- Joins a robot's elbow drive to its forearm. Origin on the elbow axis; y along it toward the motor, x forward, z up.
- Reducer: output face at y −145, 250 mm across, twelve M16 on a 190 mm circle, 8 mm dowel at x 60.
- Motor: face at y −85, spigot 114.3 × 4 mm, four M12 on a 200 mm circle. Its 59 mm gear runs in the reducer without bearings.
- Forearm tube: axis at z 325, face at x 200, spigot 192 × 5 mm, sixteen M10 on a 212 mm circle, 8 mm dowel 112 mm above the axis. Six cables enter it from behind.
- End stops: 30 mm buffers at radius 199, y −146, met at 8.5° and 26.5° from x toward z. The lower arm's lugs that carry them reach y −132, from 184 to 214 mm off the axis.
- Beyond 230 mm from the axis, the lower arm's covers reach y −150.
- Rear cover: 267 mm across, at x −14, six M6 on a 252 mm circle.
- Harness bracket: two M8, 32 mm apart, about x −126, z 73 on the face at y −85. Left free for the user: two M8, 46 mm apart, about x 95, z 465 on a face at y −70.
- Encoder gauge: one reamed hole, 6 mm across and 10 mm deep, sunk toward the elbow axis from a rim 177 mm off it, at 160° from x toward z and y −103.
- Loads: 12.25 kN m peak at the elbow; about 4.7 kN m steady at the tube.
- Low mass matters. 200 a year.

Two axes cross here, 325 mm apart, and every kilogram loads the shoulder. A cored sand casting in A356 joins them with one hollow shape.

A thick disc sits between reducer and motor. Both registers are bored in one set-up, because the motor's gear has only them to centre it. Washers of 30 mm under the M16 heads raise the bearing area from 212 to 466 mm².

The motor's round seat is milled to 120 mm from the axis, but the corners of its 180 mm flange reach 122 mm, where cast skin could stand proud and tilt the motor. So a square of 188 mm is milled at the same height, out to 129 mm at its corners, and the casting has 3 mm of stock there. A wider round would cut further into the neck's root.

The barrel is 270 mm across with a 236 mm bore. That bore lets a key and washers reach the tube's M10 screws from the open rear, which also admits the cables.

The neck meets the barrel on the arm's side. A buttress, 50 mm thick and run out at 30°, supports the open end on the motor's side, and an R40 cove softens the corner round the rear face. That heel remains the weak spot and needs a fatigue test.

A solid lug meets the buffers. Beyond the lug, which ends 214 mm from the elbow axis, the casting stays at y −139 or further from the arm.

The model, in CadQuery:

```python
"""Elbow housing."""

import math
import cadquery as cq

STOCK = 3  # left on cast faces that are machined
FACE_MARGIN, FACE_CORNER, FACE_CLEAR = 4, 10, 4  # a pad is milled so far past its edge, with corners of this radius, and so high
DRAFT = 1
LEAD = 0.8  # lead-in of bores and spigots
PITCH = {3: 0.5, 4: 0.7, 5: 0.8, 6: 1, 8: 1.25, 10: 1.5, 12: 1.75, 16: 2, 20: 2.5, 24: 3, 30: 2, 36: 2, 85: 2}
CLEAR = {3: 3.4, 4: 4.5, 5: 5.5, 6: 6.6, 8: 9, 10: 11, 12: 13.5, 16: 17.5}
DRILL_POINT = 118
DOWEL = 8
DOWEL_PLAY = 0.3
ZERO_D, ZERO_DEPTH = 6, 10  # each axis has a reamed hole on both its links; a two-pin gauge in them sets its encoder


def near(y, x=0, z=0):
    return cq.Plane((x, y, z), xDir=(1, 0, 0), normal=(0, -1, 0))


def far(y, x=0, z=0):
    return cq.Plane((x, y, z), xDir=(1, 0, 0), normal=(0, 1, 0))


def front(x, y=0, z=0):
    return cq.Plane((x, y, z), xDir=(0, 0, 1), normal=(1, 0, 0))


def back(x, y=0, z=0):
    return cq.Plane((x, y, z), xDir=(0, 0, 1), normal=(-1, 0, 0))


def polar(radius, angle, centre=(0, 0)):
    return (centre[0] + radius * math.cos(math.radians(angle)), centre[1] + radius * math.sin(math.radians(angle)))


def ring(circle, count, start=None):
    """Points on a bolt circle; the first lies half a step off the x axis unless start says otherwise."""
    start = 180 / count if start is None else start
    return tuple(polar(circle / 2, start + 360 * k / count) for k in range(count))


def hub_rim(radius, angle, y, centre=(0, 0)):
    """A face that looks out from an axis along y; the angle runs from +x toward +z."""
    (x, z), (u, w) = polar(radius, angle, centre), polar(1, angle)
    return cq.Plane((x, y, z), xDir=(0, 1, 0), normal=(u, 0, w))


OFFSET = 325

# servo motor
MOTOR_FRAME, MOTOR_SPIGOT, MOTOR_SPIGOT_H = 180, 114.3, 4
MOTOR_SCREW, MOTOR_HOLES = 12, ring(200, 4)

# cycloidal reducer
CARRIER_D, CARRIER_SCREW, CARRIER_HOLES = 250, 16, ring(190, 12, 0)
CARRIER_DOWEL_AT, REDUCER_INPUT = ((60, 0),), 60

LINK_WASHER = (10.5, 20, 2)  # ISO 7089, hardened; spreads the load of the forearm tube's screws on the aluminium
J3_ZERO_ANGLE = 160
MOTOR_FACE, CARRIER_FACE = -85, -145  # where the motor and the reducer's carrier seat
WAY_D = REDUCER_INPUT + 10

BRACKET_SCREWS = ((0, 16), (0, -16))
J3_LUG_ANGLE = 17.5
J3_LUG_HALF = 9
J3_LUG_TO = 214
J3_LUG_NEAR = -157
DISC_NEAR, DISC_R = -150, 177
BARREL_R, ELBOW_REAR, ELBOW_FRONT, ELBOW_BORE, ELBOW_FLANGE = 135, -14, 200, 118, 22
NECK_NEAR, NECK_FAR = ((-128, 140), (-119, 215), (-128, 290)), ((70, 212), (-30, 172), (MOTOR_FACE, 116))
NECK_BLEND, HEEL_BLEND, COVE_R = 30, 150, 40  # the neck's blends into the barrel: at its side, at its heel and round the rear cover
WEB_X, WEB_T, WEB_EDGE, WEB_TOP = 156, 20, ((MOTOR_FACE, 60), (-38, 126), (55, 178)), 204  # a web under the barrel's front
BUTTRESS_FOOT, BUTTRESS_KNEE, BUTTRESS_R = (MOTOR_FACE - 10, 126), (20, 150), 150  # a buttress on the motor's side carries the barrel's open rear end
BUTTRESS_T, BUTTRESS_RUN, BUTTRESS_SLOPE = 50, 70, 30  # its sides run out into neck and barrel
SIDE_PAD, SIDE_PAD_Y, TOP_LUG, TOP_LUG_X = (130, 130), -139, (80, 70, 152), 95
TUBE_SPIGOT, TUBE_SCREWS = 192, ring(212, 16)
ELBOW_WASHER = (17, 30, 3)  # ISO 7089, spreads the load of the reducer's screws on the aluminium
ELBOW_MOTOR_PAD_D = 240
DISC_RELIEF = (133, 165, 30)  # a cored ring in the face toward the arm: from, to, deep
NECK_ROOM, NECK_ROOM_X = ((150, 106), (260, 88), (240, -10), (214, 0), (186, 46), (150, 82)), (40, 150)  # z, -y; the neck's heel is solid
ELBOW_FACE = front(ELBOW_FRONT, 0, OFFSET)
ELBOW_BACK = back(ELBOW_REAR, 0, OFFSET)
ELBOW_BRACKET_R, ELBOW_BRACKET_ANGLE = 146, 150
TUBE_BORE = 88


def spun(points):
    """A solid of revolution about z from (radius, z) points."""
    return cq.Workplane("XZ").polyline(points).close().revolve(360, (0, 0, 0), (0, 1, 0)).val()


def turn(points, axis, at=((0, 0),)):
    """Turned profiles of (radius, height) points about the normal of a plane."""
    body = spun(points)
    return cq.Workplane(obj=cq.Compound.makeCompound([body.moved(cq.Location(axis) * cq.Location((x, y, 0))) for x, y in at]))


def block(face, w, h, height, radius, taper=0):
    """An oblong boss or room with rounded corners standing on a face."""
    plan = cq.Sketch().rect(w, h).vertices().fillet(radius)
    return cq.Workplane(face).placeSketch(plan).extrude(height, taper=taper)


def facing(face, d):
    """The room over a round pad that is milled flat."""
    return cq.Workplane(face).circle(d / 2 + FACE_MARGIN).extrude(FACE_CLEAR)


def bore(face, d, depth, lead=LEAD):
    """A round seat with a flat floor, sunk from a face."""
    r = d / 2
    mouth = [(r + lead, 0), (r, -lead)] if lead else []
    return turn([(0, 1), (r + lead, 1), *mouth, (r, -depth), (0, -depth)], face)


def holes(face, d, depth, at=((0, 0),), kind="through"):
    """Drilled holes; flat ones are counterbores, reamed ones take pins."""
    r = d / 2
    if kind == "through":
        depth += 1
    point = r / math.tan(math.radians(DRILL_POINT / 2)) if kind in ("blind", "reamed") else 0
    return turn([(0, 1), (r, 1), (r, -depth), (0, -depth - point)], face, at)


def threads(face, size, depth, at):
    """Tapped holes, drilled three pitches deeper."""
    r, pitch = size / 2, PITCH[size]
    core, deep = r - pitch / 2, depth + 3 * pitch
    point = core / math.tan(math.radians(DRILL_POINT / 2))
    return turn([(0, 1), (r, 1), (r, -depth), (core, -depth), (core, -deep), (0, -deep - point)], face, at)


def tangent(point, radius, side, centre=(0, 0)):
    """Where a line from the point touches a circle; side 1 lies anticlockwise of the point."""
    dx, dy = point[0] - centre[0], point[1] - centre[1]
    return polar(radius, math.degrees(math.atan2(dy, dx) + side * math.acos(radius / math.hypot(dx, dy))), centre)


def elbow_skin():
    heel, toe = (ELBOW_REAR, OFFSET - 85), ELBOW_FRONT - 6
    side = (
        cq.Sketch()
        .polygon([heel, tangent(heel, DISC_R - 1, 1), (0, 0), (DISC_R - 1, 0), (DISC_R + 2, 115), (toe, 150), (toe, OFFSET), (heel[0], OFFSET), heel])
        .vertices(cq.selectors.NearestToPointSelector((*heel, 0)))
        .fillet(HEEL_BLEND)
    )
    flare = (
        cq.Sketch()
        .segment((NECK_NEAR[0][0], 0), (MOTOR_FACE, 0))
        .segment((MOTOR_FACE, 0), NECK_FAR[-1])
        .arc(*NECK_FAR[::-1])
        .segment(NECK_FAR[0], (NECK_FAR[0][0], OFFSET))
        .segment((NECK_FAR[0][0], OFFSET), (NECK_NEAR[-1][0], OFFSET))
        .segment((NECK_NEAR[-1][0], OFFSET), NECK_NEAR[-1])
        .arc(*NECK_NEAR[::-1])
        .segment(NECK_NEAR[0], (NECK_NEAR[0][0], 0))
        .assemble()
        .push([(0, OFFSET)])
        .circle(BARREL_R - 0.5)
        .reset()
        .clean()
        .vertices(cq.selectors.NearestToPointSelector((0, OFFSET - BARREL_R, 0)))
        .fillet(NECK_BLEND)
    )
    neck = (
        cq.Workplane(near(80)).placeSketch(side).extrude(240)
        .intersect(cq.Workplane("YZ").placeSketch(flare).extrude(300, both=True))
    )

    web = (
        cq.Workplane("YZ", origin=(WEB_X, 0, 0))
        .moveTo(*WEB_EDGE[0])
        .threePointArc(*WEB_EDGE[1:])
        .lineTo(WEB_EDGE[-1][0], WEB_TOP)
        .lineTo(MOTOR_FACE - 10, WEB_TOP)
        .lineTo(MOTOR_FACE - 10, WEB_EDGE[0][1])
        .close()
        .extrude(WEB_T)
    )

    flank = (
        cq.Sketch()
        .polygon([BUTTRESS_FOOT, BUTTRESS_KNEE, tangent(BUTTRESS_KNEE, BARREL_R - 0.5, 1, (0, OFFSET)), (BUTTRESS_FOOT[0], OFFSET), BUTTRESS_FOOT])
        .vertices(cq.selectors.NearestToPointSelector((*BUTTRESS_KNEE, 0)))
        .fillet(BUTTRESS_R)
    )
    end = cq.Workplane("YZ", origin=(BUTTRESS_T / 2, 0, 0)).placeSketch(flank).extrude(BUTTRESS_RUN, taper=BUTTRESS_SLOPE)
    buttress = (
        cq.Workplane("YZ").placeSketch(flank).extrude(BUTTRESS_T / 2, both=True)
        .union(end)
        .union(end.mirror("YZ"))
    )

    # room for the rear cover
    cove = (
        cq.Workplane(ELBOW_BACK)
        .circle(BARREL_R + FACE_MARGIN + COVE_R)
        .extrude(120)
        .faces(">X").edges()
        .fillet(COVE_R)
    )

    barrel = turn(
        [(0, ELBOW_REAR - STOCK), (BARREL_R - 2, ELBOW_REAR - STOCK), (BARREL_R, ELBOW_REAR + 6), (BARREL_R, ELBOW_FRONT + STOCK), (0, ELBOW_FRONT + STOCK)],
        front(0, 0, OFFSET),
    )
    top_lug = block(near(0, TOP_LUG_X, OFFSET + TOP_LUG[2] - 30), TOP_LUG[0], 60, TOP_LUG[1], 5, DRAFT)
    side_pad = block(near(SIDE_PAD_Y + 38, ELBOW_REAR + 26 + SIDE_PAD[0] / 2, OFFSET), SIDE_PAD[0] + 44, SIDE_PAD[1] + 44, 38, 44, 30)
    stop_lug = (
        cq.Workplane(near(MOTOR_FACE - 6))
        .polyline([polar(DISC_R - 8, J3_LUG_ANGLE - J3_LUG_HALF), polar(J3_LUG_TO, J3_LUG_ANGLE - J3_LUG_HALF),
                   polar(J3_LUG_TO, J3_LUG_ANGLE + J3_LUG_HALF), polar(DISC_R - 8, J3_LUG_ANGLE + J3_LUG_HALF)])
        .close()
        .extrude(MOTOR_FACE - 6 - J3_LUG_NEAR)
        .edges("|Y")
        .fillet(3)
    )

    return (
        cq.Workplane(near(MOTOR_FACE)).circle(DISC_R).extrude(MOTOR_FACE - DISC_NEAR)
        .edges("%CIRCLE").fillet(6)
        .union(cq.Workplane(far(MOTOR_FACE - 1)).circle(ELBOW_MOTOR_PAD_D / 2 - 4).extrude(STOCK + 1))
        .union(block(far(MOTOR_FACE - 1), MOTOR_FRAME, MOTOR_FRAME, STOCK + 1, FACE_CORNER))
        .union(neck)
        .union(buttress)
        .cut(cove)
        .union(barrel)
        .union(top_lug)
        .union(side_pad)
        .union(stop_lug)
        .union(web)
    )


def elbow_room():
    flange, mouth = ELBOW_FRONT - ELBOW_FLANGE - STOCK, TUBE_BORE
    barrel = turn(
        [(0, ELBOW_REAR - 20), (ELBOW_BORE, ELBOW_REAR - 20), (ELBOW_BORE, flange), (mouth, flange), (mouth, ELBOW_FRONT + 20), (0, ELBOW_FRONT + 20)],
        front(0, 0, OFFSET),
    )
    neck = (
        cq.Workplane(front(NECK_ROOM_X[0]))
        .polyline(NECK_ROOM)
        .close()
        .extrude(NECK_ROOM_X[1] - NECK_ROOM_X[0])
        .edges("|X")
        .fillet(8)
    )
    pilot, way = CARRIER_D / 2 - STOCK, WAY_D / 2 - STOCK
    seat = turn(
        [(0, DISC_NEAR - 10), (pilot, DISC_NEAR - 10), (pilot, CARRIER_FACE - STOCK), (way, CARRIER_FACE - STOCK), (way, MOTOR_FACE + 10), (0, MOTOR_FACE + 10)],
        far(0),
    )
    inner, outer, deep = DISC_RELIEF
    behind_lug = cq.Workplane(near(0, *polar(DISC_R, J3_LUG_ANGLE))).circle(48).extrude(20 - DISC_NEAR)
    relief = turn(
        [(inner, -10), (outer, -10), (outer, deep - 6), (outer - 6, deep), (inner + 6, deep), (inner, deep - 6)],
        far(DISC_NEAR),
    ).cut(behind_lug)  # solid behind the stop lug
    return barrel, neck, seat, relief


def carrier_seat():
    """The features that take the reducer's carrier and the motor."""
    inner, outer = near(CARRIER_FACE), far(MOTOR_FACE)
    return (
        bore(near(DISC_NEAR), CARRIER_D, CARRIER_FACE - DISC_NEAR),
        holes(inner, DOWEL + DOWEL_PLAY, 12, CARRIER_DOWEL_AT, "blind"),
        bore(outer, MOTOR_SPIGOT, MOTOR_SPIGOT_H + 2),
        bore(outer, WAY_D, MOTOR_FACE - CARRIER_FACE, 0),
        holes(outer, CLEAR[CARRIER_SCREW], MOTOR_FACE - CARRIER_FACE, CARRIER_HOLES),
        holes(outer, ELBOW_WASHER[1] + 1, 18 + ELBOW_WASHER[2], CARRIER_HOLES, "flat"),
        threads(outer, MOTOR_SCREW, 21, MOTOR_HOLES),
    )


elbow = elbow_skin()
for room in elbow_room():
    elbow = elbow.cut(room)

# the corners of the motor's flange reach past the round pad
elbow = (
    elbow
    .cut(bore(far(MOTOR_FACE + 2 * STOCK), ELBOW_MOTOR_PAD_D, 2 * STOCK, 0))
    .cut(block(far(MOTOR_FACE), MOTOR_FRAME + 2 * FACE_MARGIN, MOTOR_FRAME + 2 * FACE_MARGIN, FACE_CLEAR, FACE_CORNER))
)
for feature in carrier_seat():
    elbow = elbow.cut(feature)

bracket = far(MOTOR_FACE, *polar(ELBOW_BRACKET_R, ELBOW_BRACKET_ANGLE)).rotated((0, 0, -ELBOW_BRACKET_ANGLE))
elbow = (
    elbow
    .cut(threads(bracket, 8, 18, BRACKET_SCREWS))
    .cut(threads(near(-TOP_LUG[1], TOP_LUG_X, OFFSET + TOP_LUG[2] - 12), 8, 14, ((23, 0), (-23, 0))))
    .cut(holes(hub_rim(DISC_R, J3_ZERO_ANGLE, MOTOR_FACE - 18), ZERO_D, ZERO_DEPTH, kind="reamed"))
)

# the barrel's ends: forearm tube in front, cover at the rear
elbow = (
    elbow
    .cut(facing(ELBOW_FACE, 2 * BARREL_R))
    .cut(bore(ELBOW_FACE, TUBE_SPIGOT, 7))
    .cut(holes(ELBOW_FACE, CLEAR[10], ELBOW_FLANGE + STOCK, TUBE_SCREWS))
    .cut(holes(ELBOW_FACE, DOWEL + DOWEL_PLAY, 12, ((112, 0),), "blind"))
    .cut(facing(ELBOW_BACK, 2 * BARREL_R))
    .cut(holes(back(ELBOW_FRONT - ELBOW_FLANGE - STOCK, 0, OFFSET), LINK_WASHER[1] + 1, STOCK, TUBE_SCREWS, "flat"))
    .cut(threads(ELBOW_BACK, 6, 12, ring(252, 6)))
)

result = elbow
```
